Inside a turntable's cabinet, four cables come from sockets near the floor and rise to motor, encoder, sensor and brake. A belt and a brake turn close by, so the cables must be held upright and away from them.

Datum: midway between two M5 threads in the cabinet's floor, 70 mm apart. x to the right seen from the spindle, y toward the sockets.
- The sockets' backs are at y = 23, 48 mm up. The cables leave them level and need bends of about 35 mm radius.
- They should then rise at x = 39, 15, −18 and −46, near y = −12. The one at 15 is 9 mm thick, the others 6.
- Bought P-clips hold them, with M4 screws 8.5 mm beyond each cable's edge toward +x.
- Allow a 50 N tug on any cable.
- 60 sets a year.

The bends finish about 84 mm above the floor, so the clips sit at 112, on straight cable. An upright 125 high and 114 wide takes all four in one row. It stands on the spindle's side of the cables, as a screen toward the belt.

One fold makes the foot, 32 deep, which runs under the cables toward the sockets. Its two 5.5 mm holes match the floor's threads and can be reached from above.

Steel 4 mm thick gives the M4 clip screws a full diameter of thread, with no nuts to hold behind. A 50 N tug at the clips bends the upright with 5.6 N m, about 18 MPa. The inside radius equals the thickness, an easy bend for mild steel.

The blank is laser-cut, folded, tapped and zinc-plated.

The model, in CadQuery:

```python
"""Cable stand. The origin lies on the floor at the upright's back face, so the brief's datum is at y = 22 here; the axes run the same way."""

import cadquery as cq

POWER_X, ENCODER_X, SENSOR_X, BRAKE_X = 28, -5, -33, 52  # where the cables rise, along x from a point STAND_X to the left of the datum
STAND_X = 13
STAND_W = 114
STAND_H = 125
STAND_FOOT = 32
STAND_T = 4
STAND_R = 4
STAND_SCREWS = (70, 22)
CLIP_H = 112
POWER_CABLE = 9
SIGNAL_CABLE = 6
CLIP_REACH = 8.5
CLEAR = {4: 4.5, 5: 5.5, 6: 6.6, 8: 9, 10: 11}
STAND_HOLES = [(way * STAND_SCREWS[0] / 2, STAND_SCREWS[1]) for way in (1, -1)]
CLIPS = [(POWER_X, POWER_CABLE), (ENCODER_X, SIGNAL_CABLE), (SENSOR_X, SIGNAL_CABLE), (BRAKE_X, SIGNAL_CABLE)]
CLIP_HOLES = [x - STAND_X + d / 2 + CLIP_REACH for x, d in CLIPS]


t = STAND_T
stand = (
    cq.Workplane("YZ")
    .moveTo(STAND_R + t, 0)
    .lineTo(STAND_FOOT, 0)
    .lineTo(STAND_FOOT, t)
    .lineTo(t + STAND_R, t)
    .radiusArc((t, t + STAND_R), STAND_R)
    .lineTo(t, STAND_H)
    .lineTo(0, STAND_H)
    .lineTo(0, STAND_R + t)
    .tangentArcPoint((STAND_R + t, 0), relative=False)
    .close()
    .extrude(STAND_W / 2, both=True)
) if False else (
    cq.Workplane("YZ")
    .moveTo(STAND_R + t, 0)
    .lineTo(STAND_FOOT, 0)
    .lineTo(STAND_FOOT, t)
    .lineTo(t + STAND_R, t)
    .tangentArcPoint((t, t + STAND_R), relative=False)
    .lineTo(t, STAND_H)
    .lineTo(0, STAND_H)
    .lineTo(0, STAND_R + t)
    .tangentArcPoint((STAND_R + t, 0), relative=False)
    .close()
    .extrude(STAND_W / 2, both=True)
)
stand = stand.cut(cq.Workplane("XY").pushPoints(STAND_HOLES).circle(CLEAR[5] / 2).extrude(t))
stand = stand.cut(cq.Workplane("XZ").pushPoints([(x, CLIP_H) for x in CLIP_HOLES]).circle(4 / 2).extrude(-t))

result = stand
```
